- Links a vertical drive shaft to a swinging lever in a vacuum valve; pin centres 131 mm apart.
- Datum: lower pin.
- Lower joint: lever eye 12 mm thick with a 0.5 mm washer and 0.4 mm of play on each side, on a 12 mm pin. The lever's edge reaches 37 mm up from the datum.
- Upper joint: shaft fork with a slot 13.8 mm wide, reaching 18 mm above its pin and 13 mm below. It takes a 12 mm pin, a dry bush 12 × 14 × 12 and two 0.5 mm washers.
- Between them it passes a 51 mm bore centred on the shaft, leaning up to 7 degrees.
- Force: 8.5 kN, push or pull.
- 150 °C, high vacuum, no oil.
- 60 a year.

One end must straddle an eye and the other must be one. I mill both from a single 24 mm square bar of 304L, since a joint between them would only add a place to trap gas.

The lower end is a fork with a slot of 13.8 mm. It runs 46 mm up from the pin, because the lever folds 37 mm into it. From 56 mm upward the bar is cut down to 12 mm thick, which enters the shaft's fork with room for its washers. Both ends are rounded to 12 mm radius so they can swing.

The two weakest sections come out nearly alike. The eye has (24 − 14) × 12 = 120 mm² beside its bush, and the two cheeks have 2 × 5.1 × 12 = 122 mm² beside the pin. At 8.5 kN that is about 71 MPa. The square fork is 17 mm from centre to corner, so it passes the 51 mm bore while leaning.

The model, in FreeCAD:

```python
"""Stem."""

import FreeCAD as App
import Part
from FreeCAD import Vector

EYE_PLAY = 0.4
PIN_D = 12
BUSH_OD = 14
EYE_T = 12
FORK = 24
WASHER_T = 0.5
SLOT_W = EYE_T + 2 * (WASHER_T + EYE_PLAY)
STEM_L, STEM_SLOT, STEM_FORK_L = 131, 46, 56


def fork_slot(depth):
    """The room for an eye in a fork, from below the pin up to depth."""
    x, r = -FORK, SLOT_W / 2
    p1 = Vector(x, -r, -FORK)
    p2 = Vector(x, r, -FORK)
    p3 = Vector(x, r, depth - r)
    p4 = Vector(x, -r, depth - r)
    wire = Part.Wire([
        Part.LineSegment(p1, p2).toShape(),
        Part.LineSegment(p2, p3).toShape(),
        Part.Arc(p3, Vector(x, 0, depth), p4).toShape(),
        Part.LineSegment(p4, p1).toShape(),
    ])
    return Part.Face(wire).extrude(Vector(2 * FORK, 0, 0))


r = FORK / 2
p1 = Vector(-r, -r, 0)
p2 = Vector(r, -r, 0)
p3 = Vector(r, -r, STEM_L)
p4 = Vector(-r, -r, STEM_L)
profile = Part.Wire([
    Part.Arc(p1, Vector(0, -r, -r), p2).toShape(),
    Part.LineSegment(p2, p3).toShape(),
    Part.Arc(p3, Vector(0, -r, STEM_L + r), p4).toShape(),
    Part.LineSegment(p4, p1).toShape(),
])
stem = Part.Face(profile).extrude(Vector(0, FORK, 0))

for y in (-EYE_T / 2 - FORK, EYE_T / 2):
    stem = stem.cut(Part.makeBox(FORK, FORK, STEM_L, Vector(-FORK / 2, y, STEM_FORK_L)))
stem = stem.cut(fork_slot(STEM_SLOT))
for d, z in ((PIN_D, 0), (BUSH_OD, STEM_L)):
    stem = stem.cut(Part.makeCylinder(d / 2, 2 * FORK, Vector(0, -FORK, z), Vector(0, 1, 0)))

result = stem.removeSplitter()
Part.show(result)
```
